A robot's track is tightened by an M5 screw that lies along the outside of a 2 mm steel side plate, its axis 5.5 mm off the plate, and this part anchors the screw while letting it turn. The screw has an 8.5 mm head on one side of the part and two jammed nuts, 8 mm across flats, on the other; it arrives from outside with the nuts already on, and they push along the axis with up to 1,500 N. The idler's face passes 12.5 mm off the plate, mud is normal, and 200 are needed a year.

The screw comes with head and nuts in place, so a closed hole is no use. I make the part an open fork, 5.8 mm wide, that the shank enters sideways; 0.5 mm chamfers at the mouth lead it in.

It is laser cut from 6 mm mild steel, complete in one cut, and its straight edge is welded to the side plate. The thrust acts 5.5 mm above that edge. The foot is 26 mm long, but the weld leaves out the middle 10 mm, where the nuts turn 9.2 mm wide over their corners. On the 16 mm that is welded the bending is 1,500 x 5.5 / (16 x 6² / 6) = 86 MPa, well inside the steel's 235 MPa.

The lug stands 10.5 mm off the plate, which leaves 2 mm to the passing idler. Its outer corners are rounded to 5 mm. The weld must stay clear of the head and of the nuts, whose corners pass only 0.9 mm off the plate.

CAD program (FreeCAD, mm):

```python
"""Tension lug. A fork for the tension screw. Origin: on the screw's axis; the edge at -y is welded to the side plate, clear of head and nuts."""

import math

import FreeCAD as App
import Part
from FreeCAD import Vector

LEAD_IN = 0.5
LUG_T = 6
TRACK_W = 65
TRACK_GAP = 5  # to the hull
HULL_W = 260
SIDE_Y = HULL_W / 2
TRACK_Y = SIDE_Y + TRACK_GAP + TRACK_W / 2
WHEEL_W = 50
WHEEL_IN = TRACK_Y - WHEEL_W / 2
WHEEL_GAP = WHEEL_IN - SIDE_Y
COLLAR_T = WHEEL_GAP - 1.5
TENSION_OFF = COLLAR_T / 2
TENSION_LUG_W, TENSION_LUG_H, TENSION_FORK = 26, 10.5, 5.8

x = TENSION_LUG_W / 2
bottom = -TENSION_OFF
top = TENSION_LUG_H - TENSION_OFF
r = TENSION_FORK / 2
corner_r = 5
mid = corner_r * (1 - math.sqrt(0.5))  # from the sharp corner to the middle of its arc

right = [
    Vector(r, 0, 0),
    Vector(r, top - LEAD_IN, 0),
    Vector(r + LEAD_IN, top, 0),
    Vector(x - corner_r, top, 0),
]
base = [
    Vector(x, top - corner_r, 0),
    Vector(x, bottom, 0),
    Vector(-x, bottom, 0),
    Vector(-x, top - corner_r, 0),
]
left = [
    Vector(-x + corner_r, top, 0),
    Vector(-r - LEAD_IN, top, 0),
    Vector(-r, top - LEAD_IN, 0),
    Vector(-r, 0, 0),
]

outline = Part.Wire(
    Part.makePolygon(right).Edges
    + [Part.Arc(right[-1], Vector(x - mid, top - mid, 0), base[0]).toShape()]
    + Part.makePolygon(base).Edges
    + [Part.Arc(base[-1], Vector(-x + mid, top - mid, 0), left[0]).toShape()]
    + Part.makePolygon(left).Edges
    + [Part.Arc(left[-1], Vector(0, -r, 0), right[0]).toShape()]
)
lug = Part.Face(outline).extrude(Vector(0, 0, LUG_T))

result = lug
Part.show(result)
```
